- Turns air pressure into torque: 1.2 N·m at 0.7 MPa, over 190°. Distances in mm, rearward from the chamber's front wall.
- Chamber: bore 28, 22 long. A fixed seal rubs on a 13 hub.
- Bonded rubber covers the vane's three edges in a band 4.6 wide and needs 1 at each end of the hub and 2 at the tip.
- O-rings 10 × 1.5 seal the shaft at both ends. It is pushed through the front one.
- Stop lever: bore 10, mouth at −14, floor at −24.3. A clamp bar 6 wide, centred at −18.8, bears 4.5 off axis, 116.5° clockwise from the vane seen from the front.
- Rear bearing: bore 6, from 26 to 31; it must float. End blows load it with 390 N, either way.
- Magnet lever: from 31.3 to 43, bore about 6, with a flat 2.5 off axis opposite the vane from 33 on.
- Greased, moist air. 3,000 a year.

The blows settle the diameter. The 390 N acts at 28.5 and the lever grips from −14, so the moment is 390 × 42.5 = 16.6 N·m. On a plain 10 mm shaft that is 170 MPa, reversing at every stroke. Hardened 420 stands that and moist air. I keep the 10 mm without a step from the lever to the hub.

Vane and shaft are one piece. Milled from bar, most of a 25 mm round would become chips, so the blank is drop forged, then turned, milled, hardened and ground on the journals.

The vane is 6 mm thick to give the 4.6 mm rubber band a land on each side, and 6 mm fillets join it to the hub. The nose has a cone that opens the seals as it goes through. The clamp flat runs out in a 2 mm radius. The rear shoulder stops 0.3 mm short of the bearing, which leaves the float.

CAD program (build123d, mm):

```python
"""Vane shaft."""

from collections import namedtuple
from math import cos, radians, sin
from build123d import *

EDGE = 0.3
TABLE_ANGLE = 63.5  # from mid-stroke
VANE_ANGLE = 180 + TABLE_ANGLE
CHAMBER_LENGTH = 22
CHAMBER_AT = 22.5
HUB_R = 6.5
JOURNAL_R = 5
GLAND_WIDTH = 2
GLAND_LAND = 1
Bearing = namedtuple("Bearing", "bore_r split_r outer_r width")
REAR_BEARING = Bearing(3, 4.45, 7.5, 5)
REAR_GLAND_AT = CHAMBER_AT + CHAMBER_LENGTH + GLAND_LAND
REAR_BEARING_AT = REAR_GLAND_AT + GLAND_WIDTH + GLAND_LAND
END_FLOAT = 0.3  # on each side of the 696's inner ring
SLIDE = 0.005  # on the radius: g6
KEY_AT = 3.7
CLAMP_ANGLE = 360 - VANE_ANGLE  # from the vane to the clamp bar
CLAMP_SLOT_WIDTH = 6.2
NOSE_FLAT = 4.5
NOSE_TIP_R = 4.1  # the nose's cone opens the seals and lifts the slack clamp bar
NOSE_CONE = 1.6
TAIL_FLAT = 2.5
SHAFT_FRONT = -24
FRONT_FLAT_END = KEY_AT + CLAMP_SLOT_WIDTH / 2 - CHAMBER_AT
FLAT_RUN_OUT = 2
SHAFT_SHOULDER = REAR_BEARING_AT - END_FLOAT - CHAMBER_AT
SHOULDER_R = 4.6
SHOULDER_CONE = 0.8
SHOULDER_ROOT = 0.2
SHAFT_SEAT_END = REAR_BEARING_AT + REAR_BEARING.width - CHAMBER_AT
SHAFT_TAIL_R = 2.95
REAR_FLAT_START = 33
SHAFT_REAR = 42.5
VANE_THICKNESS = 6
VANE_TIP = 12
VANE_ROOT = 6
RUBBER = 1
SHAFT_NOSE = [(NOSE_TIP_R, SHAFT_FRONT), (JOURNAL_R - SLIDE, SHAFT_FRONT + NOSE_CONE), (JOURNAL_R - SLIDE, RUBBER - EDGE), (JOURNAL_R + EDGE, RUBBER)]
SHAFT_TAIL = [(SHAFT_TAIL_R - EDGE, SHAFT_REAR), (SHAFT_TAIL_R, SHAFT_REAR - EDGE), (SHAFT_TAIL_R, SHAFT_SEAT_END + EDGE),
              (REAR_BEARING.bore_r - SLIDE, SHAFT_SEAT_END), (REAR_BEARING.bore_r - SLIDE, SHAFT_SHOULDER + SHOULDER_ROOT),
              (REAR_BEARING.bore_r + SHOULDER_ROOT, SHAFT_SHOULDER), (SHOULDER_R, SHAFT_SHOULDER), (JOURNAL_R - SLIDE, SHAFT_SHOULDER - SHOULDER_CONE),
              (JOURNAL_R - SLIDE, CHAMBER_LENGTH - RUBBER + EDGE), (JOURNAL_R + EDGE, CHAMBER_LENGTH - RUBBER)]


def polar(radius, angle):
    return radius * cos(radians(angle)), radius * sin(radians(angle))


def half_section(*points):
    """A closed outline of (radius, z) points, to be revolved about Z."""
    with BuildSketch(Plane.XZ, mode=Mode.PRIVATE) as section:
        with BuildLine():
            Polyline(*points, close=True)
        make_face()
    return section.sketch


def flank(angle, distance, z=0):
    """A plane that looks away from the axis at that angle; its y runs along the axis."""
    return Plane((*polar(distance, angle), z), x_dir=(*polar(1, angle + 90), 0), z_dir=(*polar(1, angle), 0))


def vane_section():
    with BuildSketch(mode=Mode.PRIVATE) as section:
        Circle(HUB_R)
        Rectangle(VANE_TIP, VANE_THICKNESS, align=(Align.MIN, Align.CENTER))
        fillet(section.vertices().filter_by_position(Axis.X, HUB_R / 2, HUB_R), VANE_ROOT)
    return section.sketch


with BuildPart() as shaft:
    revolve(half_section((0, SHAFT_FRONT), *SHAFT_NOSE, *SHAFT_TAIL[::-1], (0, SHAFT_REAR)), Axis.Z)
    extrude(Pos(0, 0, RUBBER) * vane_section(), CHAMBER_LENGTH - 2 * RUBBER)
    # The clamp bar's flat runs out in a radius; the magnet lever stops on the square end of its own
    with BuildSketch(flank(CLAMP_ANGLE - 90, 0)):
        with Locations((NOSE_FLAT, FRONT_FLAT_END + FLAT_RUN_OUT)):
            RectangleRounded(2 * JOURNAL_R, -SHAFT_FRONT, FLAT_RUN_OUT, align=(Align.MIN, Align.MAX))
    extrude(amount=JOURNAL_R, both=True, mode=Mode.SUBTRACT)
    with BuildSketch(flank(180, TAIL_FLAT, REAR_FLAT_START)):
        Rectangle(2 * JOURNAL_R, SHAFT_REAR - REAR_FLAT_START, align=(Align.CENTER, Align.MIN))
    extrude(amount=JOURNAL_R, mode=Mode.SUBTRACT)

result = shaft.part
```
